The rear idler of a track turns on two ball bearings, and a clamped bolt holds it in a fork. This part is the hollow axle between bolt and bearings.

- Bearings: 6005, 25 mm bore and 12 mm wide, with their outer faces 64 mm apart. Their inner rings are 32 mm across at the face.
- An M20 bolt passes through, tightened to 120 N m, which clamps with about 30 kN.
- Outside each bearing sits a spacer, 6.6 mm long with a 25.1 mm bore. It must be centred by this part, and must carry the clamping force from the fork to the inner ring.
- The idler pulls with up to 3 kN across the axle.
- The bearings are sealed, but water can reach the spacers.
- 400 a year.

Clamping decides this part, since 30 kN goes from ring to ring through it. The sleeve is turned from mild steel tube and zinc plated. Its middle is 30 mm across and 40 mm long, which sets the rings the right distance apart and stays below their 32 mm faces.

With a 20.5 mm bore for the bolt, the middle has 377 mm² of section and sees 80 MPa. The shoulders, from 25 to 30 mm, see about 140 MPa, or 220 once the rings' rounded corners take 1 mm off, still under the yield of S235.

The seats are 24.99 mm across, a sliding fit in the bearings. They run on 6 mm past each bearing as noses that centre the spacers. Each nose ends 0.6 mm short of the spacer's outer face, so the fork presses on the spacers and never on the sleeve.

The model, in OpenSCAD:

```openscad
// Idler sleeve.

$fn = 96;

CHEEK_T = 6;
BEARING_W = 12;
// a hollow axle with h6 seats, whose noses carry the spacers
SLEEVE_D = 30;
SLEEVE_SEAT = 24.99;
SLEEVE_BORE = 20.5;
SLEEVE_NOSE = 6;
HUB_ROOM = 7;
FORK_W = 90;
IDLER_HUB = FORK_W - 2 * CHEEK_T - 2 * HUB_ROOM;

// The corners of a whole outline from those of its half at positive v.
function mirrored(half) = concat(
    half,
    [for (i = [len(half) - 1 : -1 : 0]) [half[i][0], -half[i][1]]]
);

// Half a hollow axle's outside as (r, z), from the shoulder for one bearing to the end of its nose.
function sleeve_corners(hub) =
    let (seat = SLEEVE_SEAT / 2, end = hub / 2 + SLEEVE_NOSE)
    [
        [SLEEVE_D / 2, hub / 2 - BEARING_W],
        [seat, hub / 2 - BEARING_W],
        [seat, end - 0.5],
        [seat - 0.5, end]
    ];

module sleeve(hub) {
    rotate_extrude()
        polygon(mirrored(concat(
            sleeve_corners(hub),
            [[SLEEVE_BORE / 2, hub / 2 + SLEEVE_NOSE]]
        )));
}

sleeve(IDLER_HUB);
```
